- Frame of a small servo, between a bottom cover (joint at z 2.8) and a top case (joint at z 24.5). Millimetres; z from the servo's underside, y from its middle.
- Passes a 20.5 x 41 cut-out.
- Motor below: 17 dia x 20, y -9.45, face at z 23, boss 5 dia x 0.7, two M1.6 screws 10.6 apart. Its pinion, 3.84 dia, reaches z 26.35.
- Potentiometer below: y +10.1, face at z 23, bush 4.2 dia x 4, one 2 mm screw 7.2 toward the motor. Its 3 mm shaft reaches up through the bearing to z 31.3.
- Ball bearing, 6 bore, y +10.1, z 26.5 to 29.5; 90 N sideways.
- Pin bush, 3.5 dia, straight-knurled, y -0.9; a 14.5 dia wheel turns there from z 24.85.
- Rear pin, 2.1 dia straight-knurled foot, y -10.5, from z 27.4, inside a turning bell of 6.6 bore, ceiling z 30.1.
- Four 2 mm screws pass through at 14.7 x 35.2.
- Board 15.7 wide, top at z 3; lead grommet at the +y end, z 4.6.
- Bottom cover's rim, 17.5 x 38 outside and 0.8 thick, stands inside this part to z 4, but only to z 3.26 at the four screws and the grommet; lips go on to z 6.5, along its sides from y -5.5 to 12.9 and 8 wide across its -y end.
- Top case is open 17.6 x 38.1 at its joint, with 3.4 dia posts round the screws, and is located by this part.
- Joints sealed by 0.6 cord against splashes.
- 30,000 a year.

Every gear centre depends on this part, so one moulding carries all the lower seats. Glass-filled PA6 is strong enough: 90 N on the bearing, 3.5 mm above the deck, bends the hollow spigot's 6.9 mm foot to about 12 MPa.

The outside is 20 x 40.5 mm with 0.5° of draft taken inward, round 1.2 mm walls. A 1.5 mm deck divides motor from gears. The motor's boss is a push fit in it, which sets the first mesh, and a cradle steadies the can.

The rear pin stands above the motor pinion, so a 6.2 mm tower covers the pinion and holds the pin. Its side is cut flat to clear the first wheel by 0.37 mm and let the pinion through to it.

The screw holes are long and thin. Two mould pins meet under the deck, where each hole is narrowest at 2.2 mm. A closed groove, 0.7 x 0.46 mm, keeps the upper seal in place while the top case goes on.

The part in CadQuery (millimetres):

```python
"""Middle case."""

from math import radians, sqrt, tan

import cadquery as cq

CASE_W = 20.0
CASE_L = 40.5
CASE_R = 1.5
WALL = 1.2
DRAFT = 0.5
SEAM_Z = 24.5  # top case on middle case, and the top of the gear deck
BASE_Z = 2.8  # middle case on bottom cover
ROOM_W, ROOM_L, ROOM_R, INSIDE_R = CASE_W - 2 * WALL, CASE_L - 2 * WALL, 1.45, 0.4
LIP_PLAY, LIP_LEAD = 0.05, 0.3  # locating lips
LIP_W, LIP_L, LIP_R = ROOM_W - 2 * LIP_PLAY, ROOM_L - 2 * LIP_PLAY, ROOM_R - LIP_PLAY  # also what the case seals are stretched round
DECK_LIP_T, DECK_LIP_H, DECK_SIDE_LIP, DECK_END_LIP = 1.1, 1.1, (-15.3, 15.3), 10.0
SEAL_GROOVE_W = 0.7
SEAL_GROOVE_H = 0.46
STAGE_1 = (0.3, 10, 47, 0.04)  # gear stages: module, pinion teeth, wheel teeth, backlash
STAGE_3 = (0.4, 12, 36, 0.03)
STAGE_4 = (0.5, 11, 33, 0.025)


def centres(stage):
    return stage[0] * (stage[1] + stage[2]) / 2


OUTPUT_Y = 10.1
CENTRE_Y = OUTPUT_Y - centres(STAGE_4)
REAR_Y = CENTRE_Y - centres(STAGE_3)
MOTOR_Y = CENTRE_Y - centres(STAGE_1)
END_PLAY = 0.05
PIN_CHAMFER = 0.2
KNURL_PRESS = 0.02  # the rear pin's 2.1 is the mean size of its straight knurl; the crests are some 0.2 larger and bite into the moulded seat
PIN_WIRE_D = 2.1
TOWER_SEAT_D = PIN_WIRE_D - KNURL_PRESS
BUSH_D = 3.5
EDGE = 0.1
PILOT_2_L = 1.85
HUB_H = 5.5
GEAR_2_Z = 26.45
TOWER_Z = GEAR_2_Z + HUB_H - PILOT_2_L - END_PLAY
REAR_PIN_Z = 27.4
OUTPUT_Z = 26.5
BEARING_ID = 6.0
BEARING_W = 3.0
SPIGOT_D = BEARING_ID
DECK_T = 1.5
DECK_Z = SEAM_Z - DECK_T
TOWER_D, TOWER_FLAT, PINION_ROOM_D, PINION_ROOM_Z = 6.2, 2.2, 4.2, 26.6
SPIGOT_FOOT_D = 6.9
CRADLE_T, CRADLE_H, CRADLE_FROM, CRADLE_TO = 1.1, 9.0, 4.6, 5.6
LEDGE_X, LEDGE_T, LEDGE_Y = 7.0, 0.9, 13.7
POT_BOSS_D, PILOT_PLAY = 4.2, 0.1
SCREW_X, SCREW_Y = 14.7, 35.2
SCREW_HOLE_D = 2.2
SCREW_PILOT_D = 1.6
POST_D = 4.5
MOTOR_SCREW_HOLE_D = 1.8
MOTOR_SCREW_X = 10.6
MOTOR_SCREW_SEAT_D, MOTOR_SCREW_SINK = 3.6, 0.1
RIM_H = 1.2
BOARD_W = 15.7
BOARD_T = 0.8
MOTOR_D = 17.0
MOTOR_L = 20.0
MOTOR_BOSS_D, MOTOR_BOSS_H = 5.0, 0.7
BOARD_Z = DECK_Z - MOTOR_L - BOARD_T
POT_H = 6.0
POT_BUSH_D = 4.2
POT_BUSH_H = 4.0
POT_LUG_Y = -7.2
POT_LUG_T = 1.0
LEAD_Z = 4.6
NOTCH_W, NOTCH_Z, NOTCH_R, NOTCH_FLANK = 6.4, 5.95, 0.8, 10


def level(z, y=0.0):
    return cq.Workplane("XY", origin=(0, y, z))


def rounded(z, width, length, radius):
    """A rectangle with rounded corners at the height z, ready to extrude."""
    return level(z).placeSketch(cq.Sketch().rect(width, length).vertices().fillet(radius))


def cone(y, z, r1, r2, height):
    """An upright cone on the middle line, from the height z up."""
    return cq.Workplane(obj=cq.Solid.makeCone(r1, r2, height, cq.Vector(0, y, z)))


def seal_groove(z, height):
    outer = rounded(z, LIP_W + 2 * SEAL_GROOVE_W, LIP_L + 2 * SEAL_GROOVE_W, LIP_R + SEAL_GROOVE_W).extrude(height)
    return outer.cut(rounded(z, LIP_W, LIP_L, LIP_R).extrude(height))


def lips(z, thickness, height, side, end_length):
    """Locating lips with a lead-in: along both sides from y to y, and across both ends."""
    x, y = (LIP_W - thickness) / 2, (LIP_L - thickness) / 2
    return (
        level(z)
        .pushPoints([(-x, sum(side) / 2), (x, sum(side) / 2)])
        .rect(thickness, side[1] - side[0])
        .pushPoints([(0, -y), (0, y)])
        .rect(end_length, thickness)
        .extrude(height, taper=DRAFT)
        .faces(">Z")
        .edges("<X or >X or <Y or >Y")
        .chamfer(LIP_LEAD)
    )


def notch_outline(foot):
    """The grommet's notch about the lead's middle, from the height foot up."""
    slope = tan(radians(NOTCH_FLANK))
    low = NOTCH_W / 2 - (foot - BASE_Z) * slope
    high = low - (NOTCH_Z - foot) * slope
    bottom, top = foot - LEAD_Z, NOTCH_Z - LEAD_Z
    return (
        cq.Sketch()
        .polygon([(-low, bottom), (low, bottom), (high, top), (-high, top), (-low, bottom)])
        .vertices(">Y")
        .fillet(NOTCH_R)
    )


def drafted(d, length):
    """The other end of a round or a bar of width d that narrows by the draft."""
    return d - 2 * length * tan(radians(DRAFT))


def motor_room():
    """The hollow of the middle case, open below."""
    post_z, rim_z, board_top = BASE_Z + SEAL_GROOVE_H, BASE_Z + RIM_H, BOARD_Z + BOARD_T
    room = (
        rounded(BASE_Z, ROOM_W, ROOM_L, ROOM_R)
        .extrude(DECK_Z - BASE_Z, taper=DRAFT)
        .faces(">Z")
        .edges()
        .fillet(INSIDE_R)
    )

    # screw posts, filled into the corners
    foot = drafted(POST_D, DECK_Z - post_z)
    corners = (
        cq.Sketch()
        .rarray(SCREW_X - foot + CASE_W, SCREW_Y - foot + CASE_W, 2, 2)
        .rect(CASE_W, CASE_W)
        .reset()
        .vertices()
        .fillet(foot / 2)
    )
    room = room.cut(level(post_z).placeSketch(corners).extrude(DECK_Z - post_z, taper=-DRAFT))

    # a ledge on each side wall; its toe, inside the bottom cover's rim, holds the board down
    ledge_x = (LEDGE_X + CASE_W / 2) / 2
    ledge_h = DECK_Z - rim_z - EDGE
    ledges = (
        level(DECK_Z)
        .pushPoints([(-ledge_x, LEDGE_Y), (ledge_x, LEDGE_Y)])
        .rect(drafted(CASE_W / 2 - LEDGE_X, -ledge_h), drafted(LEDGE_T, -ledge_h))
        .extrude(-ledge_h, taper=DRAFT)
    )
    toe_x = (LEDGE_X + BOARD_W / 2) / 2
    toes = (
        level(board_top)
        .pushPoints([(-toe_x, LEDGE_Y), (toe_x, LEDGE_Y)])
        .rect(BOARD_W / 2 - LEDGE_X, LEDGE_T)
        .extrude(rim_z + EDGE - board_top)
    )
    room = room.cut(ledges).cut(toes)

    # cradle round the motor
    bore = MOTOR_D + 2 * LIP_PLAY
    cradle_z = DECK_Z - CRADLE_H
    cradle_y = MOTOR_Y + CRADLE_FROM
    front = (
        cq.Workplane("YZ")
        .polyline([
            (cradle_y, DECK_Z),
            (cradle_y + CRADLE_H * tan(radians(DRAFT)), cradle_z),
            (CASE_L / 2, cradle_z),
            (CASE_L / 2, DECK_Z),
        ])
        .close()
        .extrude(CASE_W, both=True)
    )
    cradle = (
        cone(MOTOR_Y, cradle_z, drafted(bore + 2 * CRADLE_T, CRADLE_H) / 2, bore / 2 + CRADLE_T, CRADLE_H)
        .union(level(DECK_Z, MOTOR_Y).rect(CASE_W, 2 * CRADLE_TO).extrude(-CRADLE_H, taper=DRAFT))
        .cut(cone(MOTOR_Y, cradle_z, drafted(bore, -CRADLE_H) / 2, bore / 2, CRADLE_H))
        .intersect(front)
    )
    room = room.cut(cradle)

    # boss for the potentiometer's lug, tied to the cradle
    boss_h = POT_H - POT_LUG_T
    boss_r = POT_BOSS_D / 2
    lug_y = OUTPUT_Y + POT_LUG_Y
    tie_y = MOTOR_Y + (MOTOR_D + CRADLE_T) / 2
    boss = (
        level(DECK_Z)
        .moveTo(-boss_r, tie_y)
        .lineTo(boss_r, tie_y)
        .lineTo(boss_r, lug_y)
        .threePointArc((0, lug_y + boss_r), (-boss_r, lug_y))
        .close()
        .extrude(-boss_h, taper=DRAFT)
    )
    room = room.cut(boss)
    room = room.union(level(DECK_Z - boss_h, lug_y).circle(SCREW_PILOT_D / 2).extrude(boss_h + DECK_T))

    # through the deck: motor boss (a push fit, which sets the first mesh) and pinion, potentiometer bush
    pinion_h = PINION_ROOM_Z - DECK_Z
    room = (
        room.union(level(DECK_Z, MOTOR_Y).circle(MOTOR_BOSS_D / 2).extrude(MOTOR_BOSS_H + PILOT_PLAY))
        .union(cone(MOTOR_Y, DECK_Z, MOTOR_BOSS_D / 2 + EDGE, MOTOR_BOSS_D / 2, EDGE))
        .union(cone(MOTOR_Y, DECK_Z, PINION_ROOM_D / 2, drafted(PINION_ROOM_D, pinion_h) / 2, pinion_h))
    )
    spigot_h = OUTPUT_Z + BEARING_W - EDGE - DECK_Z
    mouth = drafted(POT_BUSH_D + PILOT_PLAY, -POT_BUSH_H)
    room = (
        room.union(cone(OUTPUT_Y, DECK_Z, mouth / 2, drafted(mouth, spigot_h) / 2, spigot_h))
        .union(cone(OUTPUT_Y, DECK_Z, POT_BUSH_D / 2 + LIP_LEAD, POT_BUSH_D / 2, LIP_LEAD))
    )

    # notch for the grommet
    notch = (
        cq.Workplane("XZ", origin=(0, ROOM_L / 2 - EDGE, LEAD_Z))
        .placeSketch(notch_outline(BASE_Z))
        .extrude(-2 * WALL)
    )
    return room.union(notch)


def screw_ways(end):
    """Each screw's way through the middle case, from its waist under the deck to the face at z = end, where it is wider."""
    return (
        level(DECK_Z)
        .rarray(SCREW_X, SCREW_Y, 2, 2)
        .circle(SCREW_HOLE_D / 2)
        .extrude(end - DECK_Z, taper=-DRAFT)
    )


case = rounded(BASE_Z, CASE_W, CASE_L, CASE_R).extrude(SEAM_Z - BASE_Z, taper=DRAFT)

# a closed groove round the deck holds the upper seal while the lid goes on
case = case.cut(seal_groove(SEAM_Z - SEAL_GROOVE_H, SEAL_GROOVE_H))
case = case.union(lips(SEAM_Z, DECK_LIP_T, DECK_LIP_H, DECK_SIDE_LIP, DECK_END_LIP))

# tower over the motor pinion: carries the rear pin, flat toward gear 1
flat_x = sqrt((TOWER_D / 2) ** 2 - TOWER_FLAT ** 2)
tower = (
    level(SEAM_Z, REAR_Y)
    .moveTo(-flat_x, TOWER_FLAT)
    .threePointArc((0, -TOWER_D / 2), (flat_x, TOWER_FLAT))
    .close()
    .extrude(TOWER_Z - SEAM_Z, taper=DRAFT)
)
case = (
    case.union(tower)
    .cut(level(REAR_PIN_Z, REAR_Y).circle(TOWER_SEAT_D / 2).extrude(TOWER_Z - REAR_PIN_Z))
    .cut(cone(REAR_Y, TOWER_Z - PIN_CHAMFER, TOWER_SEAT_D / 2, TOWER_SEAT_D / 2 + PIN_CHAMFER, PIN_CHAMFER))
)

# hollow spigot for the lower bearing
spigot_z = OUTPUT_Z + BEARING_W - EDGE
spigot = (
    level(SEAM_Z, OUTPUT_Y)
    .circle(SPIGOT_D / 2)
    .extrude(spigot_z - SEAM_Z)
    .faces(">Z")
    .edges()
    .chamfer(LIP_LEAD)
)
case = case.union(level(SEAM_Z, OUTPUT_Y).circle(SPIGOT_FOOT_D / 2).extrude(OUTPUT_Z - SEAM_Z)).union(spigot)

# holes for pin bush, motor screws and case screws
case = (
    case.cut(level(DECK_Z, CENTRE_Y).circle(BUSH_D / 2).extrude(DECK_T))
    .cut(cone(CENTRE_Y, SEAM_Z - PIN_CHAMFER, BUSH_D / 2, BUSH_D / 2 + PIN_CHAMFER, PIN_CHAMFER))
)
motor_screws = [(-MOTOR_SCREW_X / 2, 0), (MOTOR_SCREW_X / 2, 0)]
case = (
    case.cut(level(DECK_Z, MOTOR_Y).pushPoints(motor_screws).circle(MOTOR_SCREW_HOLE_D / 2).extrude(DECK_T))
    .cut(
        level(SEAM_Z - MOTOR_SCREW_SINK, MOTOR_Y)
        .pushPoints(motor_screws)
        .circle(MOTOR_SCREW_SEAT_D / 2)
        .extrude(MOTOR_SCREW_SINK)
    )
)
for end in (BASE_Z, SEAM_Z):
    case = case.cut(screw_ways(end))
case = case.cut(motor_room())
case = case.cut(seal_groove(BASE_Z, SEAL_GROOVE_H))

result = case
```
